Under a 1.6 mm circuit board, a 1.4 mm insulating rod with a flat top rises 1.02 mm whenever a switch path closes, and this part must turn that into an electrical signal of up to 30 V and 50 mA, 2 million times. Heights are below the board's underside: the rod's top rests at 2.62, and a fixed contact waits above it with its lower face at 1.72. The board offers two plated 0.8 mm holes, 14.4 and 17.0 mm from the rod's axis along one line that passes 1.5 mm beside it. The part also has to press the rod back down. Production is 2400 a year.

A leaf spring is contact and return spring in one. It is laser-cut from 0.3 mm phosphor bronze, bent and gold plated.

The arm reaches 15 mm from its root, 1 mm past the rod. It slopes down by 4°, so the root stays near the board while the tip lies on the rod. Its upper face is then 0.6 below the fixed contact, and the remaining 0.42 of lift makes the two press and wipe.

Bending is greatest at the root: lift alone gives about 3 × 110 000 × 0.3 × 1.02 / (2 × 14²) = 260 MPa. The arm therefore tapers from 0.8 to 0.4 and runs into its root with R4.

The root turns up into a side flange with two tails 2.6 apart in line with the arm, so they take its moment as a couple and not by twisting the solder. Each tail is 0.8 by 0.3, 0.85 across corners, and grips its hole; that aims the arm before soldering.

CAD program (CadQuery, mm):

```python
"""Moving contact. z = 0 is the board's underside, with z up; x = 0 is the arm's root, and the rod's axis stands at x = 14, y = 0."""

from math import asin, cos, radians, sin, sqrt, tan
import cadquery as cq
from cadquery.selectors import NearestToPointSelector

LEAD_IN = 0.3  # chamfer where one piece enters another
DECK_Z = 8
SWING = 11
CORE_ARM = 5.5
PIVOT_Z = 14.2
ROCKER_H = 3.6
PILLAR_L = 23
YOKE_Z = DECK_Z + PILLAR_L
YOKE_T = 2
YOKE_TOP = YOKE_Z + YOKE_T
SPACER_L = 6  # from the top of the yoke, a plate under the board, to the board's underside
BOARD_Z = YOKE_TOP + SPACER_L
ROD_D, ROD_L = 1.4, 21.4
CONTACT_T = 0.3
CONTACT_W = 0.8
CONTACT_BEND = 0.6
CONTACT_TIP_W, CONTACT_BLEND = 0.4, 4  # the arm tapers and blends into its root, which spreads the bending
TAIL_L = 2
TAIL_W = 0.8
TAIL_PITCH = 2.6
TAIL_Y = 1.5
ROOT_L = TAIL_PITCH + TAIL_W
MOVING_ARM = 14
MOVING_SIDE = 1
CONTACT_TIP, KINK_X, KINK_R, KINK_ANGLE = 1, 1.2, 1.2, 4  # the moving leaf slopes down onto its rod
TAILS_X = (-TAIL_W / 2, -TAIL_W / 2 - TAIL_PITCH)
ROD_Z = PIVOT_Z + (ROCKER_H + ROD_D) / 2 / cos(radians(SWING)) - CORE_ARM * tan(radians(SWING)) - ROD_D / 2
ROD_DROP = BOARD_Z - ROD_Z - ROD_L
MOVING_DROP = ROD_DROP - (MOVING_ARM + ROD_D / 2 - KINK_X) * tan(radians(KINK_ANGLE))


def contact_arm(arm, side):
    """The arm's outline; on the flange's side it widens to where the root's bend begins."""
    tip, half, shoulder = arm + CONTACT_TIP, side * CONTACT_W / 2, side * (TAIL_Y - CONTACT_T / 2 - CONTACT_BEND)
    blend = sqrt(CONTACT_BLEND**2 - (CONTACT_BLEND - abs(shoulder - half)) ** 2)
    turn = asin(blend / CONTACT_BLEND) / 2
    middle = (blend - CONTACT_BLEND * sin(turn), half + side * CONTACT_BLEND * (1 - cos(turn)))
    return (
        cq.Workplane("XY")
        .moveTo(0, shoulder)
        .lineTo(0, -half)
        .lineTo(blend, -half)
        .lineTo(tip, -side * CONTACT_TIP_W / 2)
        .lineTo(tip, side * CONTACT_TIP_W / 2)
        .lineTo(blend, half)
        .threePointArc(middle, (0, shoulder))
        .close()
    )


arm = MOVING_ARM
drop = MOVING_DROP
side = MOVING_SIDE
kink = KINK_ANGLE

slope, inner, outer = radians(kink), side * (TAIL_Y - CONTACT_T / 2), side * (TAIL_Y + CONTACT_T / 2)
back = -side * CONTACT_W / 2


def on_kink(radius, angle):
    """A point on the kink's bend, at an angle from the vertical; both faces of the leaf bend about one centre."""
    return KINK_X - KINK_R * tan(slope / 2) + radius * sin(angle), -drop - KINK_R + radius * cos(angle)


run = arm + CONTACT_TIP - KINK_X
x, z = KINK_X + run * cos(slope), -drop - run * sin(slope)
strip = (
    cq.Workplane("XZ")
    .moveTo(0, -drop)
    .lineTo(*on_kink(KINK_R, 0))
    .threePointArc(on_kink(KINK_R, slope / 2), on_kink(KINK_R, slope))
    .lineTo(x, z)
    .lineTo(x + CONTACT_T * sin(slope), z + CONTACT_T * cos(slope))
    .lineTo(*on_kink(KINK_R + CONTACT_T, slope))
    .threePointArc(on_kink(KINK_R + CONTACT_T, slope / 2), on_kink(KINK_R + CONTACT_T, 0))
    .lineTo(0, CONTACT_T - drop)
    .close()
    .extrude(TAIL_Y, both=True)
)

root = (
    cq.Workplane("YZ")
    .polyline([(back, -drop), (outer, -drop), (outer, 0), (inner, 0), (inner, CONTACT_T - drop), (back, CONTACT_T - drop)])
    .close()
    .extrude(-ROOT_L)
    .edges(NearestToPointSelector((-ROOT_L / 2, inner, CONTACT_T - drop)))
    .fillet(CONTACT_BEND)
    .edges(NearestToPointSelector((-ROOT_L / 2, outer, -drop)))
    .fillet(CONTACT_BEND + CONTACT_T)
)

tails = (
    cq.Workplane("XY")
    .pushPoints([(tail_x, side * TAIL_Y) for tail_x in TAILS_X])
    .box(TAIL_W, CONTACT_T, TAIL_L, centered=(True, True, False))
)

leaf = (
    strip.intersect(contact_arm(arm, side).extrude(SPACER_L, both=True))
    .union(root)
    .union(tails)
    .faces(">Z")
    .edges("|Y")
    .chamfer(LEAD_IN)
)

result = leaf
```
